We need a removable closure for the service opening in the left wall of a spin cabinet. Behind it a toothed belt drives a spindle at up to 6,000 rpm, beside a servo motor and a 60 W braking resistor. Their heat has to get out, and no finger may get in.

Take the middle of the wall at its foot as datum, y along the wall and z up. The opening runs from y −110 to 110 and from z 22 to 182 mm, with corners of radius 6. M4 nuts sit flush in the wall at y ±118, z 35 and 169, and at y 0, z 14 and 190. The wall is flat, 330 mm long and 273 mm high.

The closure carries no load. It comes off about once a year, for belt and seal, while the machine stays in place. Drops of developer and water may run down the wall. Quantity: 150 a year.

Nothing bears on this cover, so a flat 0.91 mm sheet is enough; six screws hold it against the wall. It is 304, because developer may run over it, laser-cut in one step and passivated.

It overlaps the opening by 14 mm all round, which makes it 248 × 188 mm. The screws stand 8 mm outside the opening, so 6 mm of sheet remains from their centres to the cover's edge. Their holes are 4.5 mm, which gives M4 screws some play against the nuts in the wall.

For the heat there are eighteen upright slots in two rows, each 36 × 4 mm. Together they open about 18 × 141 = 2,500 mm². A width of 4 mm keeps fingers away from the belt, and the length provides the area.

CAD program (build123d, mm):

```python
"""Drive cover."""

from build123d import *

CLEAR = {2.5: 2.9, 3: 3.4, 4: 4.5, 5: 5.5, 6: 6.6, 8: 8.4}
DRIVE_WAY = [(-110, 22), (110, 22), (110, 182), (-110, 182)]  # y, z in the cabinet's left wall: belt, vacuum seal and hoses are reached here
DRIVE_COVER_SCREWS = [(y, z) for y in (-118, 118) for z in (35, 169)] + [(0, 14), (0, 190)]
COVER_T = 0.91
SIDE_COVER_LAP = 14
DRIVE_VENT_AT = (0, 102)
CUT = Mode.SUBTRACT


def outline(*corners):
    """A face through corners (x, y), or (x, y, radius) where they are rounded."""
    with BuildSketch() as face:
        Polygon(*[corner[:2] for corner in corners], align=None)
        for x, y, radius in (corner for corner in corners if len(corner) == 3):
            fillet(face.vertices().sort_by_distance((x, y, 0))[0], radius)
    return face.sketch


def side_way(corners):
    return outline(*[(*corner, 6) for corner in corners])


corners = DRIVE_WAY
screws = DRIVE_COVER_SCREWS
vent_at = DRIVE_VENT_AT

with BuildPart() as cover:
    with BuildSketch():
        add(side_way(corners))
        offset(amount=SIDE_COVER_LAP)
        with Locations(*screws):
            Circle(CLEAR[4] / 2, mode=CUT)
        with Locations(vent_at):
            with GridLocations(10, 44, 9, 2):
                SlotOverall(36, 4, rotation=90, mode=CUT)
    extrude(amount=COVER_T)

result = cover.part
```
